This is the upright shaft that a travel motor turns at 6 rpm in a small welding carriage. Two wheels and a chain sprocket sit on it between the bearings, a gear above them. Heights count from the housing's underside.

- Ball bearings with 10 mm bore: 2 to 10 and 102 to 110. The lower one must locate the shaft; the upper one floats.
- Wheel hubs, 10 mm bore: M4 set screws at 35.5 and 76.2. The lower hub stands on the lower bearing's inner ring; the upper one ends 0.3 mm short of the upper bearing.
- Sprocket, 10 mm bore: M5 set screw at 48.5.
- Gear: 110 to 122, with a D bore whose flat lies 4 mm from the axis. It brings in 4.9 N m and must be kept from rising.

The bending moments of tyres, chain and gear add up to 10 N m at most. For a tyre change the owner draws the shaft out downward through both bearings, by hand, after years of use. It may stand out 1 mm below the housing. 300 a year.

Drawing the shaft out by hand rules out press fits and raised burrs. I turn it from C45 and grind it to 9.98 mm, a slip fit in the bearings. Each set screw bears on a flat 0.5 mm deep and 10 mm long, so the mark it leaves stays below the surface that must pass the bearings.

The diameter follows the 10 mm bores, and it is enough: 10 N m on a section with a flat, about 90 mm³, gives 110 MPa. The load keeps its direction while the shaft turns, so this stress reverses at every turn and fatigue decides, not yield. C45 stands about 280 MPa in rotating bending, and half of that, 140 MPa, at the sharp ends of the flats.

The gear's torque goes through a long flat, 3.98 mm from the axis, from 110 to the top end. A circlip groove at 122.3 keeps the gear down. A second groove just under the lower bearing holds a clip that keeps the shaft from rising; the lower hub, locked on top of that bearing, keeps it from sinking. The upper groove starts 0.3 mm above the gear to let the upper bearing float. The gear stands on that bearing's inner ring, so with a groove right at the gear's top, at 122, the two clips would span both bearings with only their play in the grooves, 0.2 mm in all, and the tolerances of housing and gear could use that up. With the groove at 122.3 to 123.4 the play is 0.5 mm, which is also the most that the gear can rise; 0.8 mm of shaft remains above the groove. The whole shaft is 124.4 mm long and its foot stands out 0.2 mm.

CAD program (CadQuery, mm):

```python
"""Drive axle."""

import cadquery as cq

BEARING = {6000: (10, 26, 8, 15.1), 688: (8, 16, 5, 10.6), 6801: (12, 21, 5, 14.9), 6901: (12, 24, 6, 15.8), 626: (6, 19, 6, 10.2)}  # bore, outside, width, inner ring
CIRCLIP = {8: (7.6, 0.8, 3.2), 10: (9.6, 1, 3.3)}  # DIN 471: groove, thickness, lug
SLIP = 0.02  # off a ground shaft that is pushed through its bearings by hand
WALL = 10
BULKHEAD_H = 102
WHEEL_SET = 25.5
AXLE_D = 10
AXLE_FOOT = 2
AXLE_FLOAT = 0.3
AXLE_END = 2.2
CHAIN_H = 60
SPROCKET_SET = -11.5
AXLE_FLATS = (WALL + WHEEL_SET, CHAIN_H + SPROCKET_SET, BULKHEAD_H - AXLE_FLOAT - WHEEL_SET)
GEAR_H = BULKHEAD_H + BEARING[6000][2]
GEAR_W = 8
GEAR_NOSE = 4
GEAR_FLAT = 4
GEAR_TOP = GEAR_H + GEAR_NOSE + GEAR_W
SHAFT_FLAT, FLAT_L = 0.5, 10

groove, clip, _ = CIRCLIP[AXLE_D]
bottom, top = AXLE_FOOT - AXLE_END, GEAR_TOP + AXLE_END


def circlip_groove(z):
    """The ring to cut for a circlip, from z upwards."""
    return cq.Workplane("XY", origin=(0, 0, z)).circle(AXLE_D).circle(groove / 2).extrude(clip + 0.1)


shaft = (
    cq.Workplane("XY", origin=(0, 0, bottom))
    .circle((AXLE_D - SLIP) / 2)
    .extrude(top - bottom)
    .faces("<Z or >Z")
    .chamfer(0.3)
)

# The upper groove starts AXLE_FLOAT above the gear, so that the two clips don't clamp the bearings between them
shaft = shaft.cut(circlip_groove(AXLE_FOOT - clip - 0.1)).cut(circlip_groove(GEAR_TOP + AXLE_FLOAT))

# The set screws of hubs and sprocket bear on flats, so that their marks pass the bearings
shaft_flats = (
    cq.Workplane("YZ", origin=(AXLE_D / 2 - SHAFT_FLAT, 0, 0))
    .pushPoints([(0, middle) for middle in AXLE_FLATS])
    .rect(2 * AXLE_D, FLAT_L)
    .extrude(AXLE_D)
)
gear_flat = (
    cq.Workplane("YZ", origin=(GEAR_FLAT - SLIP, 0, (GEAR_H + top) / 2))
    .rect(2 * AXLE_D, top - GEAR_H)
    .extrude(AXLE_D)
)

result = shaft.cut(shaft_flats).cut(gear_flat)
```
